Wanted: the driven back plate of a small pump impeller. It takes the torque from the shaft and carries six blades, which in turn carry the inlet cover.

- Shaft: spline 6 x 13 x 16, with teeth 3.5 mm wide. The plate must slide on by hand.
- Sleeves on the shaft, 20 mm outside and up to 16.4 mm bore, clamp it from both sides with 5,000 N.
- Inlet cover: 64 mm across, 5 mm below the plate.
- Each blade has two tongues, 3 x 1 mm, centred at radii of 28.4 and 23.8 mm. The inner one lies 17.8° further anticlockwise, seen from above. They stand at 30.3° and 28.5° to the tangent. The joints can be reached only from above.
- A fixed partition lies 3.6 mm above the blades' upper edges.
- The whole shaft carries 1.03 Nm at 3,420 rpm.
- Gritty coolant, 0 to 80 °C.
- Three go into each of 10,000 pumps a year.

The plate only has to be flat, round and splined, so it is stamped from 1 mm stainless 304, with no hub. The clamped sleeves hold it square to the shaft instead.

One millimetre is enough for the spline. Six teeth bear over 1.4 x 1 mm each, 8.4 mm² together. If one plate took the whole torque, the pressure would be 1,030 / 7.3 / 8.4 = 17 MPa. The sleeves press with 5,000 / 103 = 49 MPa.

The splined hole is 0.2 mm larger than the shaft in diameter and tooth width, so the plate slides on by hand.

It is 64 mm across, like the inlet cover, and closes the blade passages out to the rim. The partition above stays 2.6 mm away.

Twelve slots, 3.2 x 1.2 mm, take the blades' tongues with 0.1 mm of play on each side. The tongues are welded from the top face, as the gap between plate and cover is too narrow to reach into.

CAD program (CadQuery, mm):

```python
"""Impeller disc."""

from math import acos, cos, degrees, radians, sqrt
import cadquery as cq

IMPELLER_D = 64
DISC_T = 1
BLADES = 6
BLADE_T = 1
BLADE_ARC = (21, 31, 25, 30)
TONGUE_L, TONGUE_PLAY, TONGUES_AT = 3, 0.2, (0.25, 0.7)  # tongues on the blades' upper edges, and their places along the arc, from its outer end
SPLINE_D = 16
SPLINE_ROOT = 13
SPLINE_W = 3.5


def spline(length, play=0):
    body = cq.Workplane("XY").circle((SPLINE_ROOT + play) / 2).extrude(length)
    for k in range(3):
        key = cq.Workplane("XY").rect(2 * SPLINE_D, SPLINE_W + play).extrude(length)
        body = body.union(key.rotate((0, 0, 0), (0, 0, 1), 60 * k))
    return body.intersect(cq.Workplane("XY").circle((SPLINE_D + play) / 2).extrude(length))


def swept_back(r1, r2, angle1, angle2):
    """The one arc that crosses both radii at these angles: its radius, its centre's distance from the axis, the angle of its outer end about that centre, and its sweep."""
    radius = (r2**2 - r1**2) / (2 * (r2 * cos(radians(angle2)) - r1 * cos(radians(angle1))))
    centre = sqrt(r1**2 + radius**2 - 2 * r1 * radius * cos(radians(angle1)))
    start, end = (degrees(acos((r**2 - centre**2 - radius**2) / (2 * centre * radius))) for r in (r1, r2))
    return radius, centre, end, start - end


def turn(angle):
    return cq.Location((0, 0, 0), (0, 0, 1), angle)


def strip_places(arc, count):
    _, centre, first, _ = swept_back(*arc)
    return [turn(360 / count * k) * cq.Location((centre, 0, 0)) * turn(first) for k in range(count)]


def tongue_slots(arc, count, depth):
    radius, _, _, sweep = swept_back(*arc)
    places = [
        place * turn(at * sweep) * cq.Location((radius, 0, 0))
        for place in strip_places(arc, count)
        for at in TONGUES_AT
    ]
    return (
        cq.Workplane("XY")
        .pushPoints(places)
        .rect(BLADE_T + TONGUE_PLAY, TONGUE_L + TONGUE_PLAY)
        .extrude(depth)
    )


disc = (
    cq.Workplane("XY")
    .circle(IMPELLER_D / 2)
    .extrude(DISC_T)
    .cut(spline(DISC_T, play=0.2))
    .cut(tongue_slots(BLADE_ARC, BLADES, DISC_T))
)

result = disc
```
